A small gearmotor steers a wheel through a toothed belt, and the belt's pull is too much for its gearbox alone. Please design the support for the far end of its 8 mm shaft. It holds a 688 bearing, 8 x 16 x 5.

The top of the motor's mounting plate is z = 0, with the shaft as the axis. The pulley has 28 mm flanges and ends at z 20.5; the shaft ends at z 28. The belt leaves along y and pulls with up to 350 N at z 14. At y 10 its two strands lie 16.5 mm either side of the axis, and they spread further on.

The plate measures 76 mm in x and 44 in y. Two M4 screws at x ±30 clamp it to the structure below, and must clamp this support too. Plate and support slide together by ±2 mm in y to tension the belt. Yearly need: 1,200.

The support has to straddle the pulley and leave the belt's way open, which makes it a bridge: two legs and a roof, cut from 20 mm 6061 plate.

The legs stand 37 mm apart, 2 mm clear of the strands at the bridge's edge. Each is 5 mm thick and 20 mm deep along the pull. If the bearing took all 350 N, the legs would see 350 x 17.5 / 667 = 9 MPa above the ears, so they hardly bend.

The roof spans z 22 to 28, 1.5 mm over the pulley. Its seat is bored to 15.985 mm and 5 mm deep, so it grips the bearing's outer ring, and a 1 mm lip with a 14 mm hole stops it. Ears 8 mm high reach to x ±38. They have slots 4.5 mm wide that allow the ±2 mm of tensioning.

The model, in CadQuery:

```python
"""Motor bridge. It bears the steering motor's shaft beyond the pulley; the belt is tensioned by pulling on it."""

import cadquery as cq

CLEAR = {3: 3.4, 4: 4.5, 5: 5.5, 6: 6.6}
LEAD_IN = 0.5
PRESS = {13: 0.015, 16: 0.015, 28: 0.02, 78: 0.025}  # grip of an N7 bore on a bearing of this diameter
MOTOR_PLATE, MOTOR_PLATE_SCREW, TENSION = (76, 44), 30, 2
BRIDGE_W, BRIDGE_SPAN, BRIDGE_LEG, BRIDGE_EAR, BRIDGE_H, BRIDGE_ROOF = 20, 37, 5, 8, 28, 6
BRIDGE_BEARING = (8, 16, 5)


def block(length, height, radius):
    """A block as wide as the bridge, standing on z = 0, its upper corners rounded."""
    return (
        cq.Workplane("XY")
        .box(length, BRIDGE_W, height, centered=(True, True, False))
        .edges("|Y and >Z")
        .fillet(radius)
    )


seat = BRIDGE_BEARING[1] - PRESS[BRIDGE_BEARING[1]]

slots = (
    cq.Workplane("XY")
    .pushPoints([(-MOTOR_PLATE_SCREW, 0), (MOTOR_PLATE_SCREW, 0)])
    .slot2D(2 * TENSION + CLEAR[4], CLEAR[4], 90)
    .extrude(BRIDGE_EAR)
)

bridge = (
    block(MOTOR_PLATE[0], BRIDGE_EAR, 1)
    .union(block(BRIDGE_SPAN + 2 * BRIDGE_LEG, BRIDGE_H, 3))
    .cut(block(BRIDGE_SPAN, BRIDGE_H - BRIDGE_ROOF, 2))
    .faces(">Z")
    .workplane(origin=(0, 0, BRIDGE_H))
    .cboreHole(BRIDGE_BEARING[1] - 2, seat, BRIDGE_BEARING[2])
    .faces(">Z")
    .edges("%CIRCLE")
    .chamfer(LEAD_IN)
    .cut(slots)
)

result = bridge
```
